- Upper half of a lockable tilt joint; it carries the head of a motor-driven therapy arm.
- Datum: the tilt axis, and the joint's middle plane across it.
- A 1 mm friction lining lies on the middle plane, between this part and the lower half. The lower half's body starts 19 mm from the axis.
- A pivot with a 14 mm shoulder and an M12 × 1 thread pulls the halves together with 5.3 kN.
- A toothed locking plate, 30 across, has its back 13.5 from the middle plane and four 4 mm pegs, 3.5 long, at radius 11.5. Its twin, on the lower half's cheek, has its back 19.5 from the middle plane and its pegs at 45° to the lower half's long axis. On both plates each peg stands behind a gap between teeth; their 60 teeth must mesh when the neck leans 3.4° toward the side of the head's lever.
- A 6 mm stop pin faces the lower half, 13 from the axis on the neck's side.
- The head has a 32 mm bore, 24.5 deep, and seats 34 from the axis. It turns to three settings 30° apart, held by a 5.5 mm lever tip 16 beyond the seat. In the middle setting the tip stands 101.5° clockwise from the lug, seen from the neck's end. Opposite it, a 6 mm pin at radius 10 limits the turn.
- Load: 200 N m about the tilt axis.
- Handled and wiped daily; 100 a year.

Most of this part is round, so it is turned from bar, and only the lug is milled. Stainless 303 cuts well and needs no coating where hands and cleaning cloths reach.

The neck is 32 mm across and 24 long. At 200 N m it sees 200,000 / 3,217 = 62 MPa. Three holes, 5.6 mm wide and 4 deep, take the lever's tip, and a reamed hole in the end holds the limit pin. Below the neck, a 40 mm shoulder seats the head.

The lug is 18 mm thick with an 18 mm radius, 1 mm clear of the lower half. From the middle it has a 14 mm pilot, 3 deep, that centres the pivot, then 10 mm of M12 × 1 thread. From outside, a 30.4 mm recess sinks the toothed plate 5 mm into the lug, with four holes for its pegs. The tilt's stop pin sits in a blind hole that ends 1.5 mm short of the recess.

The lug is milled from a 50 mm round. A 46 mm round is only 27.3 mm wide at the lug's outer face, so the recess would break through the sides over the outer 1.2 mm and leave knife edges where hands and cloths reach. The 50 mm round is 33.6 mm wide there and closes the sides. It also blunts the lug's outer corners. The rims of the lug's two faces, of the recess and of the shoulder beside the lug are broken by 0.5 mm.

The part in build123d (millimetres):

```python
"""Upper knuckle, drawn upside down: its neck points to -Z. X is the tilt axis, x = 0 the joint's middle plane, and the lug lies toward +X."""

from math import cos, radians, sin
from build123d import *

X = Vector(1, 0, 0)
Z = Vector(0, 0, 1)
UP = (Align.CENTER, Align.CENTER, Align.MIN)
CUT = Mode.SUBTRACT
GRIP = 0.02  # holes for m6 dowels are reamed so much under size
KNUCKLE_D = 50  # closes the lug's sides round the serrated plate
EDGE_BREAK = 0.5  # where hands and cloths reach
FRICTION_T = 1
LUG_RADIUS, LUG_W, LUG_GAP = 18, 18, 19
NECK_H = 34
NECK_PIN = 24
CHEEK_FACE = LUG_W + 1.5 * FRICTION_T
NECK_D, NECK_STOP_R, TILT_STOP_R = 32, 10, 13
PIVOT_D = 14
PIVOT_PILOT = 3
PIVOT_THREAD = (12, 1)
SERRATED_D = 30
SERRATED_T = 3
SERRATIONS = 60
PEG_D = 4
PEG_L = 3.5
PEG_R = 11.5
PEG_HOLE = (PEG_D + 0.1, PEG_L + 0.5)  # retaining compound fills the play, and bonds the plate's back
BASE_LEVER = 52
BASE_LEVER_Z = 16
HEAD_STEP = 30
HEAD_DOG = (5.5, 6)
HEAD_SEAT = 4
TILT = 3.4
PEDESTAL_TURN = 26.5
STOP_D = 6
STOP_SUNK = 11


def facing(point, way=Z, x=None):
    return Plane(Vector(point), x_dir=x, z_dir=way).location


def spoke(angle):
    return Vector(cos(radians(angle)), sin(radians(angle)), 0)


def drill(points, way, d, depth, mouth=0):
    """Holes from points along way; mouth is the diameter of a 90 degree countersink."""
    with Locations(*[facing(p, way) for p in points]):
        Cylinder(d / 2, depth, align=UP, mode=CUT)
        if mouth:
            Cone(mouth / 2, d / 2, (mouth - d) / 2, align=UP, mode=CUT)


def ream(points, way, d, depth):
    """Holes in which dowels of diameter d sit tight."""
    drill(points, way, d - GRIP, depth)



def outline(points, plane=Plane.XY):
    """A polygon; a third number rounds that corner."""
    with BuildSketch(plane) as sketch:
        with BuildLine():
            Polyline(*[p[:2] for p in points], close=True)
        make_face()
        for p in points:
            if len(p) > 2:
                fillet(sketch.vertices().sort_by_distance((*p[:2], 0))[0], p[2])
    return sketch.sketch


def turned(profile):
    """Revolves a half section of (radius, z) about z."""
    with BuildPart() as part:
        revolve(outline(profile, Plane.XZ), Axis.Z)
    return part.part


def pegs(turn=0, radius=PEG_R):
    """Where the four pegs of a serrated plate stand."""
    return [spoke(turn + a) * radius for a in range(45, 360, 90)]


NECK_R, NECK_LOCK_Z = NECK_D / 2 - 0.02, -NECK_H - BASE_LEVER_Z
NECK_LOCKS = [spoke(180 - PEDESTAL_TURN - BASE_LEVER - a) for a in (-HEAD_STEP, 0, HEAD_STEP)]
NECK_STOP = -NECK_LOCKS[1] * NECK_STOP_R - Z * (NECK_H + NECK_PIN)
UPPER_KNUCKLE = [(0, -NECK_H - NECK_PIN), (NECK_R - 0.6, -NECK_H - NECK_PIN), (NECK_R, 0.6 - NECK_H - NECK_PIN), (NECK_R, -NECK_H), (20, -NECK_H), (20, -LUG_GAP - 6),
                 (KNUCKLE_D / 2, -LUG_GAP - 1), (KNUCKLE_D / 2, LUG_RADIUS + 0.5), (0, LUG_RADIUS + 0.5)]
SERRATED_SEAT = CHEEK_FACE - 2 * SERRATED_T
TILT_STOP = (FRICTION_T / 2, 0, -TILT_STOP_R)
NECK_PEG_TURN = 180 / SERRATIONS - TILT
NECK_PEGS = [(SERRATED_SEAT, p.X, p.Y) for p in pegs(NECK_PEG_TURN)]


def lug():
    """The lug's form, run on into the stem, with the rims of both faces broken."""
    with BuildPart() as part:
        with BuildSketch(Plane.YZ.offset(FRICTION_T / 2)):
            with Locations((0, -LUG_GAP)):
                SlotCenterToCenter(2 * LUG_GAP, 2 * LUG_RADIUS, rotation=90)
        extrude(amount=LUG_W)
        for face in (0, -1):
            chamfer(part.faces().sort_by(Axis.X)[face].edges(), EDGE_BREAK)
    return part.part


def knuckle(profile, eye):
    """A turned stem whose head is milled to one round lug beside the middle."""
    r = KNUCKLE_D / 2
    with BuildPart() as waste:  # what is milled away round the lug; it breaks the shoulder's rim too
        add(turned([(0, -LUG_GAP), (r - EDGE_BREAK, -LUG_GAP), (r + 1, -LUG_GAP - EDGE_BREAK - 1), (r + 1, 30), (0, 30)]))
        add(lug(), mode=CUT)
    with BuildPart() as part:
        add(turned(profile))
        add(waste.part, mode=CUT)
        drill([(0, 0, 0)], X, eye, 30)
    return part.part


with BuildPart() as part:
    add(knuckle(UPPER_KNUCKLE, PIVOT_THREAD[0]))
    drill([(FRICTION_T / 2, 0, 0)], X, PIVOT_D, PIVOT_PILOT)
    drill([(CHEEK_FACE, 0, 0)], -X, SERRATED_D + 0.4, 2 * SERRATED_T, SERRATED_D + 0.4 + 2 * (FRICTION_T + EDGE_BREAK))  # the lug's face lies FRICTION_T below the cheek's
    drill(NECK_PEGS, -X, *PEG_HOLE)
    ream([TILT_STOP], X, STOP_D, STOP_SUNK + 0.5)
    ream([NECK_STOP], Z, STOP_D, STOP_SUNK + 1)
    for out in NECK_LOCKS:
        drill([out * NECK_D / 2 + Z * NECK_LOCK_Z], -out, HEAD_DOG[0] + 0.1, HEAD_SEAT)

result = part.part
```
